Design the third gear of a small servo's reduction train: a wheel and pinion in one, turning freely on a fixed 1.2 mm steel pin. Take heights from the wheel's underside, which rests on the 3.05 mm wide end of another gear on the same pin.

It is driven at 11:3 by a 9-tooth pinion of module 0.3, shift +0.48, at 6.4 mm centres, whose teeth reach up to 1.75 mm. It drives, at 3:1, a 21-tooth wheel of module 0.45, shift -0.11, on that same second axis; this wheel is 10.1 mm over its tips and spans 1.85 to 5.5 mm. Pressure angle is 20° throughout. A fixed thrust face lies at 5.25 mm, and the chamber wall at 5.32 mm radius.

When the steering jams, this gear passes 0.062 N m, in either direction. It is greased once for life. 200,000 are needed each year.

Two tooth sets on one loose gear suit a single acetal moulding, which also runs well on a steel pin.

The ratios give 33 teeth on the wheel and 7 on the pinion. The wheel is 10.34 mm over its tips, about 0.15 mm from the chamber wall. Its 1.6 mm face stays 0.25 mm under the driven wheel. A jam puts 0.062 / 0.00503 = 12 N on it. I estimate 63 MPa at the root against a yield of 65, so the reserve is thin; each root is one full round to spread the stress.

To lessen undercut, the 7-tooth pinion has a shift of +0.33. Its 2.5 mm root leaves 0.63 mm of wall round a 1.23 mm bore. The gear is 5.15 mm tall, for 0.1 mm of end play. Chamfers on the upper tooth ends lead the next wheel in, and a 0.25 mm well underneath keeps the gate stub off the gear below.

CAD program (CadQuery, mm):

```python
"""Gear C."""

import math
import cadquery as cq

lead_in = 0.3
# z, module, shift, root_d, tip_d
c_wheel = (33, 0.3, -0.13, 9.18, 10.34)
c_pinion = (7, 0.45, 0.33, 2.5, 4.26)
pressure_angle, backlash = 20, 0.03  # each tooth is thinned by half the backlash
wheel_gap = 0.25
run_play = 0.03
a_face = 0.8
b_face = 0.8
c_face = 1.6
a_z, c_top = 12.9, 20.15
b_z = a_z + a_face + wheel_gap
c_z = b_z + b_face + wheel_gap
pin_d = 1.2
gate_r, gate_well_d, gate_well_depth = 1.9, 1.2, 0.25  # each gear's gate lies in a well under its wheel


def polar(r, angle):
    return r * math.cos(angle), r * math.sin(angle)


def gear_outline(teeth):
    """Involute spur teeth, with one full round from flank to flank at each root. A tooth points along +x."""
    z, m, shift, root_d, tip_d = teeth
    alpha = math.radians(pressure_angle)
    base_r, root_r, tip_r = m * z / 2 * math.cos(alpha), root_d / 2, tip_d / 2
    pitch = 2 * math.pi / z

    def half(r):
        roll = math.acos(base_r / r)
        thickness = math.pi / 2 + 2 * shift * math.tan(alpha) - backlash / (2 * m)
        return thickness / z + math.tan(alpha) - alpha - math.tan(roll) + roll

    def root_under(r):
        roll, gap = math.acos(base_r / r), pitch / 2 - half(r)
        return r * (math.cos(roll) - math.sin(gap)) / math.cos(gap + roll)

    foot_r = min((max(base_r, root_r) + m * k / 200 for k in range(200)), key=lambda r: abs(root_under(r) - root_r))
    radii = [foot_r + (tip_r - foot_r) * t for t in (0, 0.08, 0.25, 0.5, 0.75, 1)]
    outline = cq.Workplane("XY").moveTo(*polar(foot_r, -half(foot_r)))
    for k in range(z):
        mid = k * pitch
        outline = (
            outline
            .spline([polar(r, mid - half(r)) for r in radii[1:]], includeCurrent=True)
            .threePointArc(polar(tip_r, mid), polar(tip_r, mid + half(tip_r)))
            .spline([polar(r, mid + half(r)) for r in radii[-2::-1]], includeCurrent=True)
            .threePointArc(polar(root_r, mid + pitch / 2), polar(foot_r, mid + pitch - half(foot_r)))
        )
    return outline.close()


def toothed(teeth, face):
    """A spur gear. The upper ends of its teeth are chamfered: they lead the next gear in, and can't hook the wheel above."""
    z, module, shift, root_d, tip_d = teeth
    top_r = (tip_d - module) / 2
    return gear_outline(teeth).extrude(face).intersect(cq.Solid.makeCone(top_r + face, top_r, face))


wheel = c_wheel
face = c_face
pinion = c_pinion
height = c_top - c_z
shaft_d = pin_d

bore_r = (shaft_d + run_play) / 2
gate_well = cq.Solid.makeCone(
    gate_well_d / 2, gate_well_d / 2 - gate_well_depth / 2, gate_well_depth, pnt=cq.Vector(gate_r, 0, 0)
)
result = (
    toothed(wheel, face)
    .union(toothed(pinion, height))
    .cut(cq.Workplane("XY").circle(bore_r).extrude(height))
    .cut(cq.Solid.makeCone(bore_r + lead_in / 2, bore_r, lead_in / 2))
    .cut(gate_well)
)
```
